- Holds an ice maker's freezing barrel down on the housing below, and seals the water between them.
- Barrel: stainless tube, 87 mm outside, 80 mm bore, welded into this part. Its end must stand 4 mm above the housing's face.
- Housing: flat face 140 mm across, with a 79.94 mm spigot rising through the joint. An O-ring 80 × 3 mm seals round the spigot.
- Bolts: four M8 × 55 on a 122 mm circle, at 45° to the axes. They pass through this part and the 30 mm housing into threads 17 mm deep.
- Load: the ice lifts the barrel with up to 12 kN, 3 kN per bolt.
- Room above: foam insulation starts 48 mm over the housing's face.
- Cold water and descaler; 1,500 a year.

The O-ring's room sets the inside. A gland of 84.7 mm round the 79.94 mm spigot leaves 2.38 mm for a 3 mm ring, a squeeze of 21%. The gland is 4 mm high, and the barrel's end forms its roof. A 1 mm lead-in at the bottom helps the ring in.

Above the gland, the bore steps out to 87.2 mm. The barrel drops onto that ledge, which fixes its height before welding, and has 7.5 mm of socket to keep it upright.

Together that makes 11.5 mm of thickness. The bolts pull 17.5 mm outside the barrel, so 12 kN bends the ring with 210 N m, about 35 MPa at the barrel's edge. The M8 × 55 bolts keep 13.5 mm of thread below.

I use stainless 304 to weld to the barrel: a ring laser cut from plate, bored, and drilled with four 9 mm holes. After welding, the underside is ground square to the barrel's bore.

The model, in CadQuery:

```python
"""Barrel flange."""

import cadquery as cq

BOLT_HOLE = 9
BARREL_OD = 87
BARREL_Z = 4
FLANGE_D, FLANGE_T, FLANGE_PCD, GLAND_D = 140, 11.5, 122, 84.7  # the gland takes an O-ring 80 x 3

flange = (
    cq.Workplane("XZ")
    .polyline(
        [
            (GLAND_D / 2 + 0.5, 0),
            (FLANGE_D / 2, 0),
            (FLANGE_D / 2, FLANGE_T),
            ((BARREL_OD + 0.2) / 2, FLANGE_T),
            ((BARREL_OD + 0.2) / 2, BARREL_Z),
            (GLAND_D / 2, BARREL_Z),
            (GLAND_D / 2, 1),  # lead-in for the O-ring
        ]
    )
    .close()
    .revolve(360, (0, 0), (0, 1))
    .faces(">Z")
    .workplane(origin=(0, 0, 0))
    .polarArray(FLANGE_PCD / 2, 45, 360, 4)
    .hole(BOLT_HOLE)
)

result = flange
```
